This cover closes the battery compartment in the belly of a toy dinosaur. A parent opens it for each charge, and toy safety rules say that its screws must stay with it.

1. It lies on a rim of 86 x 24 mm with corners of 2 mm radius, inside a belly opening of 86.3 x 24.3.
2. Threaded inserts stand on the long middle line, 39.4 mm to each side of the centre.
3. The screws are M2 x 6 with 4 mm heads. For 2 mm under the head they are waisted to 1.4 mm.
4. The battery, 19 mm across and 32 g, lies in a room 19.5 mm high above the cover. Allow 50 g in a fall, which is 16 N in the middle.
5. It is handled indoors by adults, hundreds of times.
6. 60,000 a year are needed.

A plain plate does this. I make it 1.8 mm thick, so that the 2 mm waist of each screw spans it and lets the screw turn freely. The holes are 1.7 mm: smaller than the M2 thread, which is screwed through once, and larger than the 1.4 mm waist. After that the screw cannot drop out, and no extra washer or clip is needed.

With 16 N in the middle and the screws 78.8 mm apart, bending is 16 x 78.8 / 4 = 315 N mm. On a section of 23.8 x 1.8 mm that is about 25 MPa, which ABS bears.

The plate is 85.8 x 23.8 mm, so it drops into the opening with about 0.25 mm all round. It is injection moulded, parted on its flat inner face, with 3 degrees of draft on the edge. Two ribs on that face, 0.3 mm high, stay within the 0.5 mm that the battery has to spare.

The part in CadQuery (millimetres):

```python
"""Battery door, drawn upside down: its inner face is on z = 0, the battery lies on the -z side, and +z points out of the belly."""

import cadquery as cq

MACHINE = (2, 4)
KEEPER = 0.3
BOX_HALF = (43, 12)
DOOR_SCREW = 39.4

outline = (
    cq.Sketch()
    .rect(2 * (BOX_HALF[0] - 0.1), 2 * (BOX_HALF[1] - 0.1))
    .vertices()
    .fillet(2 - 0.1)
)
door = cq.Workplane("XY").placeSketch(outline).extrude(1.8, taper=3)

ribs = (
    cq.Workplane(cq.Plane(origin=(0, 0, 0.5), xDir=(1, 0, 0), normal=(0, 0, -1)))
    .pushPoints([(-20, 0), (20, 0)])
    .rect(1.2, 16)
    .extrude(0.8, taper=1)
)
screw_holes = (
    cq.Workplane("XY", origin=(0, 0, -1))
    .pushPoints([(s * DOOR_SCREW, 0) for s in (1, -1)])
    .circle((MACHINE[0] - KEEPER) / 2)
    .extrude(4)
)

result = door.union(ribs).cut(screw_holes)
```
